The top of a welding table is made of separate slats that lie side by side at a pitch of 200 mm. Design that slat.

- Datum: the middle of the work face.
- M12 countersunk screws (90°, head 26.9 mm) hold it on the centreline at 0 and ±600 mm. There it rests on beams or on a leg.
- To widen the table, two people unscrew it and slide it 600 mm lengthwise over two flat seats.
- Tools need 28 +0.05 mm holes on a 100 mm grid. The grid must run on from slat to slat, also after the slide.
- Clamp rails 25 mm wide must pass between slats.
- Both ends stay within 750 mm of the datum, where a second table may be coupled.
- Load: 200 kg on any spot, with at most 2 mm of sag.
- Sparks, spatter and clamp screws hit the face.

We need 2,400 a year.

The grid and the clamps set the width. At 170 mm, a slat leaves gaps of 30 mm for the 25 mm rails. Two rows of 14 holes, 50 mm either side of the centreline, continue the 100 mm grid at the 200 mm pitch. The 600 mm slide keeps it in step. The screws sit midway between tool holes, in 28 mm countersinks that put their heads about 0.5 mm below the face.

The length of 1,470 mm stops 15 mm short of the limit at each end.

At 15 mm thick, 200 kg midway between supports gives 1,962 x 600 / 4 / 4,275 mm³ = 69 MPa, taken through two tool holes. Sag is at most 1.3 mm; at 10 mm thick it would be 4.4 mm. S235 would carry this, but S355 resists dents from clamps better.

The blank is laser-cut, then milled on both faces. The tool holes are bored, because cut holes do not hold +0.05 mm. The outer edges of both faces and the mouths of the tool holes are chamfered 1 mm, and the steel is blackened.

The part in FreeCAD (millimetres):

```python
"""Slat."""

import FreeCAD as App
import Part
from FreeCAD import Vector

SLAT_LENGTH, SLAT_WIDTH, SLAT_THICK = 1470, 170, 15
TOOL_HOLE, GRID, HOLES_A_ROW = 28, 100, 14  # weld table system 28
TOOL_CHAMFER, SLAT_CHAMFER = 1, 1
SLAT_CORNER = 3
COUNTERSINK = 28  # ISO 10642 M12, head just under the work face
CLEAR_M12 = 13.5
BEAM_PITCH = 600
BEAM_YS = (-BEAM_PITCH, 0, BEAM_PITCH)

box = Part.makeBox(SLAT_WIDTH, SLAT_LENGTH, SLAT_THICK,
                   Vector(-SLAT_WIDTH / 2, -SLAT_LENGTH / 2, -SLAT_THICK))
upright = [e for e in box.Edges if abs(e.CenterOfMass.z + SLAT_THICK / 2) < 0.01]
level = [e for e in box.Edges if abs(e.CenterOfMass.z + SLAT_THICK / 2) > 0.01]
rounded = box.makeFillet(SLAT_CORNER, upright)
slat = box.makeChamfer(SLAT_CHAMFER, level).common(rounded).removeSplitter()

tool_holes = []
for x in (-GRID / 2, GRID / 2):
    for i in range(HOLES_A_ROW):
        y = (i - (HOLES_A_ROW - 1) / 2) * GRID
        tool_holes.append(Part.makeCylinder(TOOL_HOLE / 2, SLAT_THICK, Vector(x, y, -SLAT_THICK)))
slat = slat.cut(tool_holes)
rims = [e for e in slat.Edges if isinstance(e.Curve, Part.Circle)]
slat = slat.makeChamfer(TOOL_CHAMFER, rims)

for y in BEAM_YS:
    slat = slat.cut(Part.makeCylinder(CLEAR_M12 / 2, SLAT_THICK, Vector(0, y, -SLAT_THICK)))
    # 90 degree countersink, as deep as its radius
    slat = slat.cut(Part.makeCone(0, COUNTERSINK / 2, COUNTERSINK / 2, Vector(0, y, -COUNTERSINK / 2)))

result = slat
Part.show(result)
```
